The sleeve of a vacuum lifter's piston, on which a rolling diaphragm seals. Heights are from the shoulder of the piston's base.

- **Base below:** a 195.85 mm spigot, 14 high, with an O-ring that stands out to about 197.4 mm before it is squeezed. At height 14 are eight flat bosses, 16 mm wide, on a 168 mm circle, with M6 threads.
- **Clamp ring above:** flat, 202 mm outside and 148 inside. Its M6 screws reach down to those threads.
- **Diaphragm:** its inner flange lies at 105.4 and must be clamped to 1.6 mm. Its bead, 2.6 wide and 3.1 high, hangs below, just outside 183 mm diameter, and needs about 20% squeeze. It rolls on a 208 mm cylinder, down to 84 mm below the flange.
- **Assembly:** it is lowered over steel stops 116 mm across.
- **Load:** 85 kPa from inside to outside; the diaphragm pulls down with 0.26 N/mm all round.
- The lifter is carried by hand, so weight counts.
- Quantity: 300 a year.

The loads are small: 0.085 MPa x 98 / 6 gives 1.4 MPa in the thinnest wall. What counts is a smooth, airtight cylinder, a true clamping height and low weight. Sand-cast A356 with a core suits 300 a year. It is turned where it seals, closed with epoxy and leak-tested.

- **Hollow:** the core leaves a wall of 8.5 to 10 mm, a 10 mm crown and eight columns. That saves about 2 kg against a solid ring.
- **Columns:** the tie screws clamp straight through them onto the bosses. The foot stays 0.5 mm clear of the shoulder, so the turned face at the columns' feet sets the height.
- **Clamping:** a land of 182 mm stands 1.6 mm above the diaphragm's seat. The clamp ring meets metal there, however hard the screws are tightened. A groove 4 mm wide and 2.5 deep takes the bead.
- **Edges:** the crown's outer edge is rounded to 3 mm for the diaphragm. The foot opens to 198 mm, so the O-ring enters without being cut.

The part in CadQuery (millimetres):

```python
"""Middle piston."""

import cadquery as cq

CLEAR = {3: 3.4, 4: 4.5, 6: 6.6, 10: 11}  # clearance holes
DRAFT = 2
CLAMP_GAP = 1.6
BEAD_W = 4
BEAD_H = 2.5
ROLL_R = 3
SKIRT_T = 8
DECK_H = 22
SLEEVE_D, SLEEVE_BORE, SLEEVE_H, CROWN_T, CROWN_HOLE, LAND_D = 208, 196, 107, 10, 148, 182
TIE_PCD = 168
TIES = 8
TIE_BOSS = 16
FOOT_GAP, SLEEVE_ROOM_D = 0.5, 191  # the sleeve stands on its columns, and its foot stays clear
COLUMN_H = DECK_H - SKIRT_T


def sleeve_room():
    """The cored hollow under the crown; the tie screws clamp through the columns that it leaves."""
    plan = (
        cq.Sketch()
        .circle(SLEEVE_ROOM_D / 2)
        .parray(TIE_PCD / 2 + TIE_BOSS / 2, 180 / TIES, 360, TIES)
        .slot(TIE_BOSS, TIE_BOSS, mode="s")
        .reset()
        .vertices()
        .filter(lambda v: v.Center().Length > SLEEVE_ROOM_D / 2 - 0.1 and abs(v.Center().y) > 1)
        .fillet(5)
        .reset()
    )
    return (
        cq.Workplane("XY", origin=(0, 0, SKIRT_T))
        .placeSketch(plan)
        .extrude(SLEEVE_H - CROWN_T - SKIRT_T, taper=DRAFT / 2)
        .faces(">Z")
        .edges()
        .fillet(3)
    )


room = sleeve_room()
shoulder = SLEEVE_H - CLAMP_GAP

sleeve = (
    cq.Workplane("XZ")
    .moveTo(CROWN_HOLE / 2, SLEEVE_H)
    .lineTo(CROWN_HOLE / 2, COLUMN_H)
    .lineTo(SLEEVE_BORE / 2 - 1, COLUMN_H)
    .tangentArcPoint((SLEEVE_BORE / 2, COLUMN_H - 1), relative=False)
    .lineTo(SLEEVE_BORE / 2, FOOT_GAP + 3)
    .lineTo(SLEEVE_BORE / 2 + 1, FOOT_GAP)
    .lineTo(SLEEVE_D / 2, FOOT_GAP)
    .lineTo(SLEEVE_D / 2, shoulder - ROLL_R)
    .tangentArcPoint((SLEEVE_D / 2 - ROLL_R, shoulder), relative=False)
    .lineTo(LAND_D / 2, shoulder)
    .lineTo(LAND_D / 2, SLEEVE_H)
    .close()
    .revolve(360, (0, 0, 0), (0, 1, 0))
)

bead = (
    cq.Workplane("XY", origin=(0, 0, shoulder))
    .circle(LAND_D / 2 + BEAD_W)
    .circle(LAND_D / 2)
    .extrude(-BEAD_H)
)

tie_holes = (
    cq.Workplane("XY")
    .polarArray(TIE_PCD / 2, 180 / TIES, 360, TIES)
    .circle(CLEAR[6] / 2)
    .extrude(SLEEVE_H)
)

result = sleeve.cut(room).cut(bead).cut(tie_holes)
```
